The disc spindle of a wet stone grinder runs in this tube, which stands out from a belt case. It turns at 4,500 rpm with up to 76 N at the disc's rim.

Measured in mm forwards from the case's front face:
- Case: bore of 44, 4.5 deep, then a way of 29; four M4 threads on a circle of 60, at 45°.
- Tail bearing 17 × 35 × 10, from -2 to 8. Nose bearing 20 × 42 × 12, from 37 to 49.
- The nose bearing locates the spindle; the tail one slides, loaded by a wave spring for a 35 bore, 1.7 high at work.
- Spindle between the bearings: 19.6 across.
- Shaft seal 30 × 45 × 7, from 55 to 62.
- A turning flange begins at 63. Its rim, 51 inside, reaches back to 58 round the tube as a slurry trap.

Bearings must be replaceable. 200 a year.

Everything here is concentric, so the quill is turned from 6061-T6. It is 66 long, with a flange 70 across and 6 thick for the four M4 screws.

A pilot of 43.96 centres it in the case. The pilot is 4 long in a 4.5 deep bore, so the flange alone bears and sets the spindle square.

The nose is 50 across. That leaves 0.5 all round inside the turning rim for the slurry trap, and 2.5 of wall outside the seal.

The nose bearing lies against a shoulder, and a circlip in a 44.5 groove holds it from the front; the seal's larger bore lets both pass. At the tail the seat is 13.7 deep: 2 to the bearing's rear face, 10 for the bearing and 1.7 for the spring. Both seats are 0.01 over the bearings' size, so the rings slide in and out by hand. Between them a 29 bore clears the spindle and leaves a shoulder at each end.

CAD program (OpenSCAD, mm):

```openscad
// Quill. z runs forwards along the spindle; the case's front face is at z = 56.

$fn = 192;
eps = 0.01;

LEAD = 0.5;
PLAY = 0.04;
EASY = 0.01;
CLEARANCE = 4.5;  // M4
NOSE_BEARING = [20, 42, 12];  // 6004
TAIL_BEARING = [17, 35, 10];  // 6003
WAVE_SPRING = 1.7;  // height at its working load

HEAD_FRONT = 56;
QUILL_D = 50;
QUILL_PILOT = 44;
QUILL_BACK = 52;
QUILL_FLANGE = [70, 6];
QUILL_END = 118;
QUILL_WAY = 29;
QUILL_RING = 60;
NOSE_Z = 93;
TAIL_Z = 54;
NOSE_SEAL = [30, 45, 7];
NOSE_END = NOSE_Z + NOSE_BEARING[2];
TAIL_END = TAIL_Z + TAIL_BEARING[2];
CLIP_GROOVE = 44.5;  // DIN 472, 42
CLIP_SLOT = 1.85;

// Half the section of a round, flat-bottomed recess or bore with a lead-in; its mouth is at y = 0.
module seat(d, depth, lead = LEAD) {
    r = d / 2;
    polygon([[0, eps], [r + lead + eps, eps], [r, -lead], [r, -depth], [0, -depth]]);
}

// Half the section of the stepped shaft; every step that looks outwards has its lead-in.
module shaft() {
    pilot = (QUILL_PILOT - PLAY) / 2;
    flange = QUILL_FLANGE[0] / 2;
    flange_end = HEAD_FRONT + QUILL_FLANGE[1];
    body = QUILL_D / 2;
    polygon([
        [0, QUILL_BACK],
        [pilot - LEAD, QUILL_BACK], [pilot, QUILL_BACK + LEAD], [pilot, HEAD_FRONT],
        [flange - LEAD, HEAD_FRONT], [flange, HEAD_FRONT + LEAD],
        [flange, flange_end - LEAD], [flange - LEAD, flange_end],
        [body, flange_end], [body, QUILL_END - LEAD], [body - LEAD, QUILL_END],
        [0, QUILL_END]
    ]);
}

module nose_bores() {
    translate([0, QUILL_END])
        seat(NOSE_SEAL[1], NOSE_SEAL[2]);
    translate([0, QUILL_END - NOSE_SEAL[2]])
        seat(NOSE_BEARING[1] + EASY, QUILL_END - NOSE_SEAL[2] - NOSE_Z);
    translate([0, NOSE_Z])
        seat(QUILL_WAY, NOSE_Z - QUILL_BACK, 0);
}

module tail_bore() {
    translate([0, QUILL_BACK])
        mirror([0, 1])
            seat(TAIL_BEARING[1] + EASY, TAIL_END + WAVE_SPRING - QUILL_BACK);
}

module clip_groove() {
    translate([0, NOSE_END])
        square([CLIP_GROOVE / 2, CLIP_SLOT]);
}

module quill_holes() {
    for (k = [0:3])
        rotate([0, 0, 45 + 90 * k])
            translate([QUILL_RING / 2, 0, HEAD_FRONT - eps])
                cylinder(d = CLEARANCE, h = QUILL_FLANGE[1] + 2 * eps);
}

module quill() {
    difference() {
        rotate_extrude()
            difference() {
                shaft();
                nose_bores();
                tail_bore();
                clip_groove();
            }
        quill_holes();
    }
}

quill();
```
